Between the lever's pinion and the link to a punch press's ram, one toothed part swings 36° with a 25 mm pin that turns in the frame, between cheeks 60 mm apart; it must last 500,000 strokes, greased but in dust, and 200 are needed a year. From that pin's axis, with the ram down and angles taken below level toward the back, the 12-tooth pinion (module 3, 20°, shift +0.4) lies at 132 mm and 4.5°, a fixed 25 mm stop pin at 80 mm and 16°, and a 25 mm crank pin at 37 mm and 69.3°, which carries the link's eye, 30 mm wide and 19 mm in radius; the part swings upward from there and must halt on the stop pin at both ends. The link, 26 mm across, hangs from its eye and leans 2° to the front with the ram down, 16° with the ram up. The link loads it with 59 kN in punching and 12 kN in stripping, and a 700 N pull on the 555 mm lever gives 2,460 N m.

Centres of 132 mm with a 12-tooth, module 3 pinion call for a 76-tooth pitch, with a shift of −0.4 to match. A swing of 36° uses 7.6 pitches, so I cut only 12 teeth, which leaves one or two spare at each end.

The blank is flame-cut from 42CrMo4 plate, milled and hobbed. At full pull the teeth carry 2,460 / 0.114 = 21.6 kN, so they are induction-hardened. The body is 50 mm wide, which leaves 5 mm to each cheek, for a 4.8 mm bronze spacer on the pin that keeps the sector from sliding sideways.

A 30.4 mm fork takes the link's eye and holds the crank pin on both sides. Its cheeks are 9.8 mm thick: 59,000 / (2 × 9.8 × 25) = 120 MPa.

The stop pin runs in a curved slot, 26 mm wide, whose two ends set both limits of the swing. No second stop is needed.

An M8 set screw through the hub makes the 25 mm pin turn with the sector.

The part in build123d (millimetres):

```python
"""Sector. Z is the axis of the 25 mm pin that turns in the frame, with the origin at mid-width. With the ram down, +X points to the back, 4.3 degrees below level, and +Y points up."""

import math
from build123d import *

RUN = 0.04  # play of a running fit, off the shaft
ROOT_R = 1
MODULE, PINION_TEETH, SECTOR_TEETH, SHIFT, BACKLASH = 3, 12, 76, 0.4, 0.1
MESH_ANGLE = -4.5
LEVER_ANGLE = 39.5
LEVER_SWING = 228
SECTOR_ANGLE = MESH_ANGLE + (MESH_ANGLE + 45 - LEVER_ANGLE) * PINION_TEETH / SECTOR_TEETH  # a gap of the pinion lies 135 degrees from the lever
STOP_R = 80
STOP_ANGLE = -16
STOP_PLAY = 0.5
STOP_WALL = 9
FULCRUM_D = 25
SECTOR_SCREW = 8
SECTOR_W = 50
SECTOR_HUB_R = 26
SECTOR_SPAN = (-9, 2)
CRANK, CRANK_ANGLE, CRANK_R, LINK_L, PIN_D = 37, -65, 21, 74, 25
LINK_W = 30
LINK_BLEND = 11
FORK_PLAY = 0.4
FORK_DEPTH = 21
SECTOR_FORK = (28, 10)
UP = (Align.CENTER, Align.CENTER, Align.MIN)
X = Vector(1, 0, 0)
Y = Vector(0, 1, 0)
SIDES = (-1, 1)


def polar(r, angle):
    return Vector(r, 0).rotate(Axis.Z, angle)


def boss(at, along, d, length, mode=Mode.ADD):
    with Locations(Plane(at, z_dir=along)):
        Cylinder(d / 2, length, align=UP, mode=mode)


def drill(at, along, d, depth):
    boss(at, along, d, depth, Mode.SUBTRACT)


def near(sketch, *points):
    return [sketch.vertices().sort_by_distance(tuple(Vector(p)))[0] for p in points]


def wrapped(*circles):
    """The outline drawn taut round circles (centre, radius), which are given anticlockwise."""
    normals = []
    for (a, ra), (b, rb) in zip(circles, circles[1:] + circles[:1]):
        normals.append((b - a).normalized().rotate(Axis.Z, -math.degrees(math.acos((ra - rb) / (b - a).length))))
    with BuildSketch(mode=Mode.PRIVATE) as outline:
        with BuildLine():
            for k, ((a, ra), (b, rb)) in enumerate(zip(circles, circles[1:] + circles[:1])):
                if ra:
                    TangentArc(a + normals[k - 1] * ra, a + normals[k] * ra, tangent=normals[k - 1].rotate(Axis.Z, 90))
                Line(a + normals[k] * ra, b + normals[k] * rb)
        make_face()
    return outline.sketch


def tip_radius(teeth, shift):
    return MODULE * (teeth / 2 + 1 + shift)


def tooth_gaps(teeth, shift, numbers):
    """Gaps of a 20 degree involute gear (ISO 53) with a tooth on +X; gap 0 follows that tooth."""
    pressure = math.radians(20)
    tip, base = tip_radius(teeth, shift), MODULE * teeth / 2 * math.cos(pressure)
    root = tip - 2.25 * MODULE
    at_base = (math.pi / 2 - 2 * shift * math.tan(pressure) + BACKLASH / MODULE) / teeth - (math.tan(pressure) - pressure)
    first, last = [math.sqrt((r / base) ** 2 - 1) for r in (max(root, base), tip + 0.2)]
    rolls = [first + (last - first) * k / 6 for k in range(7)]
    flank = [(base * math.hypot(1, t), math.degrees(at_base + t - math.atan(t))) for t in rolls]
    with BuildSketch(mode=Mode.PRIVATE) as gap:
        with BuildLine():
            for side in SIDES:
                Spline(*[polar(r, side * a) for r, a in flank])
                if root < base:
                    Line(polar(root, side * flank[0][1]), polar(base, side * flank[0][1]))
            ThreePointArc(polar(root, -flank[0][1]), (root, 0), polar(root, flank[0][1]))
            ThreePointArc(*[polar(flank[-1][0], side * flank[-1][1]) for side in (-1, 0, 1)])
        make_face()
    with BuildSketch(mode=Mode.PRIVATE) as gaps:
        with Locations(*[Rot(0, 0, (k + 0.5) * 360 / teeth) for k in numbers]):
            add(gap.sketch)
    return gaps.sketch


CRANK_EYE = polar(CRANK, CRANK_ANGLE)
STOP_SLOT_W, STOP_INSET = PIN_D + 2 * STOP_PLAY, math.degrees((STOP_PLAY + RUN / 2) / STOP_R)
STOP_ENDS = [polar(STOP_R, STOP_ANGLE - SECTOR_ANGLE - turn) for turn in (LEVER_SWING * PINION_TEETH / SECTOR_TEETH - STOP_INSET, STOP_INSET)]  # ram up, ram down


def fork(pin_at, mouth, closed, sizes):
    """The room for an eye of the link: it is milled from the mouth, and walled on the closed side."""
    wall, corner = sizes
    with BuildPart(mode=Mode.PRIVATE) as room:
        with BuildSketch(Plane(pin_at - mouth * FORK_DEPTH + closed * wall, x_dir=closed, z_dir=mouth)):
            RectangleRounded(2 * LINK_L, LINK_W + FORK_PLAY, corner, align=(Align.MAX, Align.CENTER))
        extrude(amount=2 * LINK_L)
        fillet(room.faces().sort_by(Axis(pin_at, mouth))[0].edges(), ROOT_R)
    return room.part


def sector_outline():
    tip, lobe = tip_radius(SECTOR_TEETH, -SHIFT), STOP_SLOT_W / 2 + STOP_WALL
    low, high = (SECTOR_SPAN[0] - 0.5) * 360 / SECTOR_TEETH, (SECTOR_SPAN[1] + 0.5) * 360 / SECTOR_TEETH
    beyond = [(polar(tip + 15, low + (high - low) * k), 0) for k in (0, 0.5, 0.97)]
    with BuildSketch(mode=Mode.PRIVATE) as outline:
        add(wrapped((Vector(), SECTOR_HUB_R), (polar(STOP_R, low), 0), *beyond, (polar(tip - 6, high), 0)))
        add(wrapped((Vector(), SECTOR_HUB_R), (CRANK_EYE, CRANK_R), (STOP_ENDS[0], lobe)))
        fillet(near(outline, polar(STOP_R + lobe, low)), LINK_BLEND)
        Circle(tip, mode=Mode.INTERSECT)
    return outline.sketch


with BuildPart() as sector:
    with BuildSketch():
        add(sector_outline())
        SlotArc(Edge.make_three_point_arc(STOP_ENDS[0], (STOP_ENDS[0] + STOP_ENDS[1]).normalized() * STOP_R, STOP_ENDS[1]), STOP_SLOT_W, mode=Mode.SUBTRACT)
    extrude(amount=SECTOR_W / 2, both=True)
    Hole(FULCRUM_D / 2)
    with Locations(CRANK_EYE):
        Hole(PIN_D / 2)
    extrude(tooth_gaps(SECTOR_TEETH, -SHIFT, range(SECTOR_SPAN[0] - 1, SECTOR_SPAN[1] + 1)), amount=SECTOR_W / 2, both=True, mode=Mode.SUBTRACT)
    add(fork(CRANK_EYE, -X, Y, SECTOR_FORK), mode=Mode.SUBTRACT)
    drill((0, 0, 0), Y, SECTOR_SCREW, SECTOR_HUB_R + 1)

result = sector.part
```
